One of these sits on each end of a servo motor's stator, between the iron and the copper.
- The stack has a 60 bore and twelve teeth 8.5 wide, with shoes from radius 30 to 31.5. The slots end at 44 from the axis.
- Four holes of 2.5 on a 92.5 circle, 90° apart, in line with teeth.
- Liners 0.25 thick insulate the slots' walls, and reach 3 past each end of the stack.
- Coils of 0.8 wire, tightly wound in place, stand 6 high on this piece out to radius 43.5. They mustn't slip inward or outward.
- The rotor, 58.6 across, turns inside.
- The housing's bore is 98; up to 15 of room along the axis.
- Class 155 winding, 530 V, baked in resin.
- 20,000 a year.

The winding's heat and the resin bake rule out cheap plastics, so it is moulded in PPS-GF40, which stays stiff there. One shape serves both ends.

A 3 mm floor covers the yoke and every tooth, and keeps the wire off the stack's end. Its teeth are as wide as the iron's, so down their sides it is the slot liners, lapping the floor's full height, that keep the wire off the sheets' edges. Each tooth has a horn at its tip and shares a ring wall outside, 1.8 thick. Both rise to 10, which is 1 above the coils. The horns stand 0.5 inside the coils and the wall 2.2 outside, so a loose turn can't slip off.

The horns start at radius 30.2, just outside the bore. Four pegs, 2.1 across at the root, enter the 2.5 holes. That play takes up the scatter of the moulding, and at 0.2 a side it still can't push a horn into the bore. The outside is 97, which passes the housing's 98. All walls draw straight off the stack's face, so the mould needs no slides.

The tight wire bends over the upper edges of the floor's teeth at every turn, and sharp ones could cut its enamel and short the coil. So both long edges of each tooth are rounded to a radius of 1, from the horn to the yoke. Below the rounding, 2 of straight side are left for the liners to lap, and the wire folds their last 1 onto the rounding.

CAD program (CadQuery, mm):

```python
"""End insulator. Covers the end of the stack; a wall and a horn on each tooth keep the coils in place."""

import cadquery as cq

BORE_D, SLOTS = 60, 12
TOOTH_W = 8.5
TOOTH_ROUND = 1  # on the floor's teeth, where the tight wire bends over them
SHOE_X = 31.5
YOKE_X = 44
PEG_PCD = 92.5
PEG_ANGLE = 30
PEG_D = 2.1
PEG_L = 3.2
INSULATOR_T, INSULATOR_D, INSULATOR_H, INSULATOR_WALL = 3, 97, 10, 1.8
WALL_R = YOKE_X + 1.7

horn_x, shoe_w = BORE_D / 2 + 0.2, 11
floor = (
    cq.Workplane("XY")
    .circle(INSULATOR_D / 2)
    .polygon(SLOTS, 2 * YOKE_X, circumscribed=True)
    .extrude(INSULATOR_T)
)
shoes = (
    cq.Workplane("XY")
    .polarArray((horn_x + SHOE_X) / 2, 0, 360, SLOTS)
    .rect(SHOE_X - horn_x, shoe_w)
    .extrude(INSULATOR_T)
)
wall = (
    cq.Workplane("XZ")
    .polyline([
        (WALL_R, INSULATOR_T),
        (WALL_R + INSULATOR_WALL + 0.1, INSULATOR_T),
        (WALL_R + INSULATOR_WALL, INSULATOR_H),
        (WALL_R + 0.1, INSULATOR_H),
    ])
    .close()
    .revolve(360, (0, 0, 0), (0, 1, 0))
)
horns = (
    cq.Workplane("XY", origin=(0, 0, INSULATOR_T))
    .polarArray((horn_x + SHOE_X) / 2, 0, 360, SLOTS)
    .rect(SHOE_X - horn_x, shoe_w)
    .extrude(INSULATOR_H - INSULATOR_T, taper=0.8)
)

# The floor's teeth, from horn to yoke, with their upper edges rounded for the wire
tooth = (
    cq.Workplane("XY")
    .box(YOKE_X - SHOE_X, TOOTH_W, INSULATOR_T, centered=(False, True, False))
    .faces(">Z")
    .edges("|X")
    .fillet(TOOTH_ROUND)
)
teeth = cq.Workplane("XY").polarArray(SHOE_X, 0, 360, SLOTS).eachpoint(tooth.val())

peg = cq.Solid.makeCone(PEG_D / 2 - 0.1, PEG_D / 2, PEG_L, pnt=cq.Vector(0, 0, -PEG_L))
pegs = cq.Workplane("XY").polarArray(PEG_PCD / 2, PEG_ANGLE, 360, 4).eachpoint(peg)

result = floor.union(shoes).union(wall).union(horns).union(teeth).union(pegs)
```
